Each idler wheel of a tracked pool cleaner turns on a fixed axle; please design that axle. It should go in by hand from outside and also cover the wheel's hub.

Measure along the axle from the wheel's middle plane, outward positive. Two ball bearings, bore 12, sit in the wheel at −13 to −8 and 6 to 11. The track guard's boss ends at −13 and bears on the inner bearing's ring. The hole through it tapers from 11.26 mm there to 10.86 mm at the guard's back face, −32, behind which there is free room 4 mm deep. The wheel's outer face lies at 17, with a round recess 28.8 mm across from 14 outward.

The stretched track pulls the wheel sideways with about 17 N at 0. Everything runs in sandy, chlorinated water. 400,000 a year.

At 400,000 a year, axle, fastener and hub cap are best made as one acetal moulding. It is parted along its axis, with a slide for the bore.

The 11.98 mm shank carries both bearings, and a shoulder at 11 holds the outer one's inner ring. Behind −13 the pin tapers with the guard's hole. Two barbs, 0.55 mm high, spring out behind the guard and leave 0.3 mm of end play.

A slot 2.8 mm wide and 17 mm deep splits the end into two legs. Each bends by about 0.5 mm on the way in, a strain near 2 %, which acetal takes once without harm. The slot ends inside the boss, so the loaded section at −13 is a full ring. There 17 N × 13 mm gives about 2 MPa.

The bore keeps the axle's wall between 1.9 and 3 mm; at the collar under the cap it is 4.3 mm, so the cap may show a slight sink mark. The 28 mm cap lies in the wheel's recess and stands 1 mm proud.

CAD program (FreeCAD, mm):

```python
"""Wheel pin."""

import FreeCAD as App
import Part
from FreeCAD import Vector
from math import cos, radians, sin, tan

DRAFT, RIB_DRAFT = 1, 0.6
AXIAL_PLAY = 0.3
HALF_WIDTH = 205
BEARING = (12, 21, 5)
GUARD_X = 156
TRACK_WIDTH = 34
TRACK_X = HALF_WIDTH - TRACK_WIDTH / 2
CAP_R = 14
WHEEL_BEARINGS_Z = (-13, 6)
WHEEL_PIN_D, BARB = 11.2, 0.55  # where the pin snaps into the guard


def turned(wire):
    """A closed profile in the XZ plane revolved about Z."""
    return Part.Face(wire).revolve(Vector(0, 0, 0), Vector(0, 0, 1), 360)


def slot_outline(y, half_width, bottom, end, radius, grow=0.0):
    """The slot's section at y, rounded at its upper end and grown outward by grow."""
    u, v0, v1, r = half_width + grow, bottom - grow, end + grow, radius + grow
    k = r * sin(radians(45))
    right_side, right_top = Vector(u, y, v1 - r), Vector(u - r, y, v1)
    left_top, left_side = Vector(r - u, y, v1), Vector(-u, y, v1 - r)
    right_mid = Vector(u - r + k, y, v1 - r + k)
    left_mid = Vector(r - u - k, y, v1 - r + k)
    return Part.Wire([
        Part.makeLine(Vector(-u, y, v0), Vector(u, y, v0)),
        Part.makeLine(Vector(u, y, v0), right_side),
        Part.Arc(right_side, right_mid, right_top).toShape(),
        Part.makeLine(right_top, left_top),
        Part.Arc(left_top, left_mid, left_side).toShape(),
        Part.makeLine(left_side, Vector(-u, y, v0)),
    ])


shank, shoulder, catch, top = BEARING[0] / 2 - 0.01, WHEEL_BEARINGS_Z[1] + BEARING[2], GUARD_X - TRACK_X - AXIAL_PLAY, TRACK_WIDTH / 2
tip = WHEEL_PIN_D / 2 - (WHEEL_BEARINGS_Z[0] - catch) * tan(radians(RIB_DRAFT))

# rounded corner on top of the cap
crown_r = 30
rim, corner, apex = Vector(CAP_R, 0, top - 0.8), Vector(CAP_R / 2, 0, top + 0.8), Vector(0, 0, top + 1)
into, out = (corner - rim).normalize(), (apex - corner).normalize()
turn = into.getAngle(out)
run = crown_r * tan(turn / 2)
arc_start, arc_end = corner - into * run, corner + out * run
arc_mid = corner + (out - into).normalize() * (crown_r * (1 / cos(turn / 2) - 1))

profile = Part.makePolygon([
    arc_end,
    apex,
    Vector(0, 0, catch - 3),
    Vector(tip - 0.8, 0, catch - 3),
    Vector(tip, 0, catch - 2),
    Vector(tip, 0, catch),
    Vector(WHEEL_PIN_D / 2, 0, WHEEL_BEARINGS_Z[0]),
    Vector(shank, 0, WHEEL_BEARINGS_Z[0] + 0.4),
    Vector(shank, 0, shoulder),
    Vector(shank + 1.3, 0, shoulder + 0.02),
    Vector(shank + 1.3, 0, top - 2.6),
    Vector(CAP_R, 0, top - 2.4),
    rim,
    arc_start,
])
pin = turned(Part.Wire(profile.Edges + [Part.Arc(arc_start, arc_mid, arc_end).toShape()]))

# barbs on both sides of the tip
barbs = turned(Part.makePolygon([
    Vector(tip - 1, 0, catch - 2.6),
    Vector(tip + BARB, 0, catch - 0.6),
    Vector(tip + BARB, 0, catch),
    Vector(tip - 1, 0, catch),
    Vector(tip - 1, 0, catch - 2.6),
]))
barbs = barbs.common(Part.makeBox(16, 5, 5, Vector(-8, -2.5, catch - 4)))
pin = pin.fuse(barbs).removeSplitter()

# bore, narrowing towards the cap
bore_start, bore_end = GUARD_X - TRACK_X - 20, TRACK_WIDTH / 2 - 2.4
bore_length = bore_end - bore_start
bore = Part.makeCone(7.4 / 2, 7.4 / 2 - bore_length * tan(radians(RIB_DRAFT)), bore_length, Vector(0, 0, bore_start))

# slot that lets the tip spring, widening to both sides of its middle plane
wide = 8 * tan(radians(DRAFT))
slot = Part.makeLoft(
    [slot_outline(y, 1.4, catch - 5, catch + 14, 1, grow) for y, grow in ((-8, wide), (0, 0), (8, wide))],
    True, True)

result = pin.cut(bore).cut(slot).removeSplitter()
Part.show(result)
```
